- Closes the electronics box of a desktop robot arm and carries its four control knobs. Datum: the arm's turning axis and the box's top rim.
- The box is 48 mm wide, with 2 mm walls, and ends 125 mm out. From 47 mm out it flares towards a round tower, 63 mm in diameter, whose collar has a 30.3 mm radius.
- The arm's turning disc, 31 mm in radius, passes 2.8 mm above the rim. The lid must come off with the arm in place.
- Four potentiometers, 86 and 111 mm out, 12 mm either side of the centreline: M7 bushes 5.5 mm long, and a tab 2.6 x 1 mm, 1.2 mm high, centred 7.6 mm to one side.
- The box offers two columns with pilot holes for 2.9 mm screws, 39 mm out and 18.5 mm off centre. Near the far end is a post, 6 mm wide, with a 1.5 mm nose pointing away from the tower, 117 mm out. The nose is level with the rim on top and 1 mm deep at its tip, and its underside slopes back at 45 degrees.
- Fingers press and turn the knobs. Indoors; 150 a year.

Since the disc overhangs the lid's edge by 0.5 mm, the lid can't lift straight off. It slides instead: a tongue under the far end hooks beneath the post's nose, and 2.5 mm of travel away from the tower frees both hook and disc. Two screws near the tower hold the other end, in 3.4 mm clearance holes.

The plate is 2.4 mm of printed PLA, with the visible face on the bed for an even surface and the tongue pointing up. That thickness leaves 3.1 mm of each bush for its nut.

The potentiometers pass through 7.5 mm holes. Blind recesses, 1.5 mm deep, take their tabs and stop them turning. The skin left over each tab is only 0.9 mm, which is accepted because neither nut nor knob bears on it.

The part in FreeCAD (millimetres):

```python
"""Lid."""

import FreeCAD as App
import Part
from FreeCAD import Vector
from math import cos, radians, sin

M3_HOLE = 3.4
BOX_W = 48
TOWER_D = 63
FLARE_X, JUNCTION = -47, 109  # the sides flare out from here, and meet the tower at this angle
LID_T, LID_X0, LID_X1, LID_CLIP = 2.4, -123.5, -12.5, 3
LID_SCREWS = [(-39, s * 18.5) for s in (-1, 1)]
LID_CUT_R = 30.5  # the lid ends just under the turret's disc
HOOK_X = -117
HOOK_W = 6
HOOK = 1.5
KNOBS = [(x, y) for x in (-111, -86) for y in (-12, 12)]
POT_TAB_Y = 7.8


def polar(r, angle):
    return r * cos(radians(angle)), r * sin(radians(angle))


def edges_at(shape, x, z):
    """The edges whose middle lies at this x and z."""
    return [
        e
        for e in shape.Edges
        if abs(e.CenterOfMass.x - x) < 0.1 and abs(e.CenterOfMass.z - z) < 0.1
    ]


# The lid's outline: along the box's flaring sides, but 1.5 mm short of its end, with clipped corners
side = BOX_W / 2
meet_x, meet_y = polar(TOWER_D / 2, JUNCTION)
slope = (meet_y - side) / (meet_x - FLARE_X)
edge = [
    (LID_X0, side - LID_CLIP),
    (LID_X0 + LID_CLIP, side),
    (FLARE_X, side),
    (LID_X1, side + slope * (LID_X1 - FLARE_X)),
]

outline = [Vector(x, y, 0) for x, y in edge + [(x, -y) for x, y in reversed(edge)]]
lid = Part.Face(Part.makePolygon(outline + outline[:1])).extrude(Vector(0, 0, LID_T))
lid = lid.makeFillet(3, edges_at(lid, LID_X0, LID_T / 2))
lid = lid.makeFillet(80, edges_at(lid, FLARE_X, LID_T / 2))
lid = lid.cut(Part.makeCylinder(LID_CUT_R, LID_T))
lid = lid.makeChamfer(LID_T / 2, edges_at(lid, LID_X1, 0))

holes = [Part.makeCylinder(M3_HOLE / 2, LID_T, Vector(x, y, 0)) for x, y in LID_SCREWS]

# Holes for the potentiometers' bushes and locating tabs
holes += [Part.makeCylinder(7.5 / 2, LID_T, Vector(x, y, 0)) for x, y in KNOBS]
tabs = [
    Part.makeBox(3, 1.6, 1.5, Vector(x - 3 / 2, y + POT_TAB_Y - 1.6 / 2, 0))
    for x, y in KNOBS
]
lid = lid.cut(holes + tabs)

profile = [(-3, 0), (-3, -4), (HOOK, -4), (HOOK, -1 - HOOK), (0, -1), (0, 0), (-3, 0)]
hook = Part.Face(
    Part.makePolygon([Vector(HOOK_X - 0.2 + x, -HOOK_W / 2, z) for x, z in profile])
).extrude(Vector(0, HOOK_W, 0))

result = lid.fuse(hook).removeSplitter()
Part.show(result)
```
